At one end of a robot elbow's travel, a polyurethane buffer on the lower arm runs into this part, which must be renewable after a crash. It sits on a flat, raised seat on the aluminium elbow housing. Radii and angles count from the elbow axis. At radius 115 the seat has M6 threads at 18° and 38°, a round 6 mm pin at 28° and a 6 mm diamond pin at 50°. The buffer covers radii 107 to 127 and reaches from 22 mm below the seat to 10 mm above it. It arrives at 8° and presses with 12.8 kN in all, and the housing takes what falls below the seat. Reducer screw heads and flange fill the space inside radius 102, and the lower arm passes 29 mm above the seat. 300 robots a year each use one.

The part takes a blow on one edge and is thrown away if bent, so it should be cheap: a ring segment laser-cut from 9.5 mm S235 plate. That thickness covers nearly all of the buffer above the seat. Its share is 9.5/32 of 12.8 kN, about 4 kN.

The segment runs from radius 104 to 126. It clears the reducer flange by 2 mm and meets almost the whole width of the buffer. It starts at 8°, where the buffer arrives, and ends at 61°, which leaves room for two screws and two pins in one row.

The pins take the force and the screws only hold the plate down. On one 6 mm pin, 4 kN is about 140 MPa in shear. The pin holes are reamed in a jig and the screw holes are 6.6 mm. Corners have 3 mm radii, and the plate is tumbled, and powder-coated with the pin holes plugged.

The part in CadQuery (millimetres):

```python
"""Stop sector."""

import math
import cadquery as cq

CLEAR = {3: 3.4, 4: 4.5, 5: 5.5, 6: 6.6, 8: 9, 10: 11, 12: 13.5}
THICK = 9.53
SECTOR_R = (104, 126)
SECTOR_ANGLES = (8, 61)
SECTOR_BOLTS = (18, 38)
SECTOR_DOWELS = (28, 50)


def polar(radius, angle):
    return radius * math.cos(math.radians(angle)), radius * math.sin(math.radians(angle))


def spread(radius, angles):
    return [polar(radius, angle) for angle in angles]


def sector_outline(inner, outer, start, end):
    """Part of a ring."""
    middle = (start + end) / 2
    return (
        cq.Workplane("XY")
        .moveTo(*polar(outer, start))
        .threePointArc(polar(outer, middle), polar(outer, end))
        .lineTo(*polar(inner, end))
        .threePointArc(polar(inner, middle), polar(inner, start))
        .close()
    )


def make_stop_sector():
    return (
        sector_outline(*SECTOR_R, *SECTOR_ANGLES)
        .extrude(THICK)
        .edges("|Z")
        .fillet(3)
        .faces(">Z")
        .workplane(origin=(0, 0, 0))
        .pushPoints(spread(sum(SECTOR_R) / 2, SECTOR_BOLTS))
        .hole(CLEAR[6])
        .faces(">Z")
        .workplane(origin=(0, 0, 0))
        .pushPoints(spread(sum(SECTOR_R) / 2, SECTOR_DOWELS))
        .hole(6)
    )


result = make_stop_sector()
```
